Rear housing for the touch-screen head of a rental robot, 500 a year. It gets knocked, and the stop button on top gets hit hard. Datum: the joint plane with the front bezel, and the screen's centre; mm.

- Bezel outline 353 x 215, corner radius 16. It offers six bosses for 2.9 mm tapping screws: x = ±166, at heights -88, 0 and 88.
- Below it stands a neck, 182 wide, reaching 100 behind the joint.
- A steel bracket 160 wide comes up from the neck through the shell's underside.
- Inside, a computer board reaches 25 behind the joint. Screen and board give off 15 W, with no fan.
- On top, 48 behind the joint: a 22 mm stop button in the middle, 40 deep inside; a 19 mm button and a 19 mm camera, 52 to each side.
- A technician removes it from behind.

It combines a shallow pan, a deep hump and recessed screws in one visible piece that takes knocks. That calls for moulding, in PC-ABS for its toughness, with 2.5 mm walls and 1° of draft.

The pan is 14 mm deep over the bezel's outline. Only the middle is deeper: a hump 186 mm wide and 100 mm deep continues the neck's lines and holds board, bracket and the stop button's body. A fillet blends hump and pan.

I keep the mould to two halves without slides. The underside's opening, 168 mm wide for the bracket, starts at the joint edge, so the core forms it. Fourteen vents of 44 x 3 mm are in the back, along the direction of opening. The three holes in the roof lie across it, so they are drilled afterwards in a jig: one of 22.5 mm and two of 19.5 mm.

Six wells of 6.6 mm bring the screws in from behind, to a thin floor near the joint, so short screws do.

The roof alone is too weak for the stop button. It is a plate of about 180 x 85 mm, 2.5 mm thick. Even with its edges held fast, a blow of 500 N bends it to about F/t² = 500/2.5² = 80 MPa along the long edges, and PC-ABS yields near 50. So a painted steel plate of 140 x 60 x 2 mm lies on top of the roof, centred on the stop button, with the same three holes and clamped by the nuts of both buttons and the camera. It is a separate piece of 116 g, and the nuts grip 4.5 mm, plate and roof together. It must lie on top, since a blow would bend the roof away from the edges of a plate below. There its long edges press on the roof within 20 mm of a wall, each with 250 N over 140 mm: at most 6 x 250/140 x 20/2.5² = 34 MPa.

CAD program (build123d, mm):

```python
"""Head shell."""

from math import cos, radians, sin
from build123d import *

PANEL_HOLE = {22: 22.5, 19: 19.5}
NECK_W = 182
NECK_R = 14
NECK_Y = (-384, -274)
HEAD_W = 353
HEAD_H = 215
HEAD_R = 16
HEAD_Z0 = 1110
HEAD_Y = -374
HEAD_WALL = 2.5
HEAD_DRAFT = 1
PAN_D = 14
PAN_EDGE = 9
HUMP_TOP = 1296
HUMP_BLEND = 3
SHELL_SCREW = (332, 88)
WELL_D = 6.6
HEAD_BRACKET = (160, 112, 1268)
HEAD_BUTTON_Y = -326
HEAD_BUTTON_X = 52
VENT = (44, 3)
VENT_PITCH = (56, 8)
HEAD_Z = HEAD_Z0 + HEAD_H / 2
HUMP_D = NECK_Y[1] - HEAD_Y
SUB = Mode.SUBTRACT


def plan(z=0):
    return Plane.XY.offset(z)


def face_on(y=0):
    return Plane.XZ.offset(-y)


def both(*points):
    """Each point, and its mirror image across the second axis."""
    return [(i * u, v) for u, v in points for i in (-1, 1)]


def discs(plane, points, d):
    with BuildSketch(plane) as sketch:
        with Locations(*points):
            Circle(d / 2)
    return sketch.sketch


def panes(plane, points, w, h, r=0):
    """Rectangles with corners r; a radius of half the height makes slots."""
    with BuildSketch(plane) as sketch:
        with Locations(*points):
            if not r:
                Rectangle(w, h)
            elif 2 * r >= min(w, h):
                SlotOverall(max(w, h), min(w, h), rotation=90 * (h > w))
            else:
                RectangleRounded(w, h, r)
    return sketch.sketch


def holes(plane, points, d, depth=10):
    """Round holes, depth to each side of the plane."""
    extrude(discs(plane, points, d), amount=depth, both=True, mode=SUB)


def windows(plane, points, w, h, r=0, depth=10):
    extrude(panes(plane, points, w, h, r), amount=depth, both=True, mode=SUB)


SHELL_SCREWS = both(*[(SHELL_SCREW[0] / 2, k * SHELL_SCREW[1]) for k in (-1, 0, 1)])
HUMP_ROOF = Plane((0, HUMP_TOP - HEAD_Z, 0), x_dir=(1, 0, 0), z_dir=(0, cos(radians(HEAD_DRAFT)), -sin(radians(HEAD_DRAFT))))
ROOF_HOLES = {22: [(0, HEAD_BUTTON_Y - HEAD_Y)], 19: both((HEAD_BUTTON_X, HEAD_BUTTON_Y - HEAD_Y))}  # the steel plate on the roof has the same


def head_dish(depth, edge, wall=0):
    """A drafted, round-edged body on the head's outline. The head's pieces meet at z = 0, and the screen looks to +z."""
    with BuildPart() as dish:
        extrude(panes(plan(), [(0, 0)], HEAD_W - 2 * wall, HEAD_H - 2 * wall, HEAD_R - wall), amount=abs(depth) - wall, dir=(0, 0, depth), taper=HEAD_DRAFT)
        fillet(dish.edges().group_by(Axis.Z)[-1 if depth > 0 else 0], edge - wall)
    return dish.part


def shell_body(wall=0):
    """The rear shell's pan with its hump, which stands on the neck; with wall, the room inside."""
    top = HUMP_TOP - HEAD_Z
    with BuildPart() as hump:
        extrude(panes(plan(), [(0, top - 150)], NECK_W + 4 - 2 * wall, 300 - 2 * wall, 18 - wall), amount=HUMP_D - wall, dir=(0, 0, -1), taper=HEAD_DRAFT)
        fillet(hump.edges().group_by(Axis.Z)[0], NECK_R - wall)
        split(bisect_by=Plane((0, wall - HEAD_H / 2, 0), z_dir=(0, cos(radians(HEAD_DRAFT)), sin(radians(HEAD_DRAFT)))))
    with BuildPart() as blend:
        extrude(panes(plan(wall - PAN_D), [(0, 0)], NECK_W + 30, 2 * top + 18), amount=1)
        add(hump.part)
        fillet(blend.edges(Select.NEW).filter_by(Plane.XY).filter_by_position(Axis.Z, wall - PAN_D - 0.01, wall - PAN_D + 0.01).filter_by_position(Axis.Y, -top, HEAD_H), HUMP_BLEND + wall)
        split(bisect_by=face_on(PAN_EDGE + 1 - HEAD_H / 2), keep=Keep.BOTTOM)
    with BuildPart() as body:
        add(head_dish(-PAN_D, PAN_EDGE, wall))
        add(hump.part)
        add(blend.part)
    return body.part


def shell_wells():
    """The screw wells, which the cavity half forms."""
    with BuildPart() as wells:
        with Locations(*[(x, y, -2) for x, y in SHELL_SCREWS]):
            Cone(WELL_D / 2 + 0.25, WELL_D / 2, PAN_D, align=(Align.CENTER, Align.CENTER, Align.MAX))
    return wells.part


def shell_moulding():
    """Open below for the head bracket, with vents behind"""
    with BuildPart() as room:
        add(shell_body(HEAD_WALL))
        with Locations(*SHELL_SCREWS):
            Cone(WELL_D / 2 + 1.75, WELL_D / 2 + 1.5, PAN_D, align=(Align.CENTER, Align.CENTER, Align.MAX), mode=SUB)
    with BuildPart() as shell:
        add(shell_body())
        add(room.part, mode=SUB)
        add(shell_wells(), mode=SUB)
        holes(plan(), SHELL_SCREWS, 3.2, 3)
        with BuildSketch(face_on(-HEAD_H / 2)):
            Trapezoid(HEAD_BRACKET[0] + 8, HUMP_D - 14, 90 - HEAD_DRAFT, rotation=180, align=(Align.CENTER, Align.MIN))
        extrude(amount=6, both=True, mode=SUB)
        windows(plan(-HUMP_D), both(*[(VENT_PITCH[0] / 2, -20 + k * VENT_PITCH[1]) for k in range(-3, 4)]), *VENT, VENT[1] / 2, 3)
    return shell.part


with BuildPart() as shell:
    add(shell_moulding())
    for size, points in ROOF_HOLES.items():
        holes(HUMP_ROOF, points, PANEL_HOLE[size], 4)

result = shell.part
```
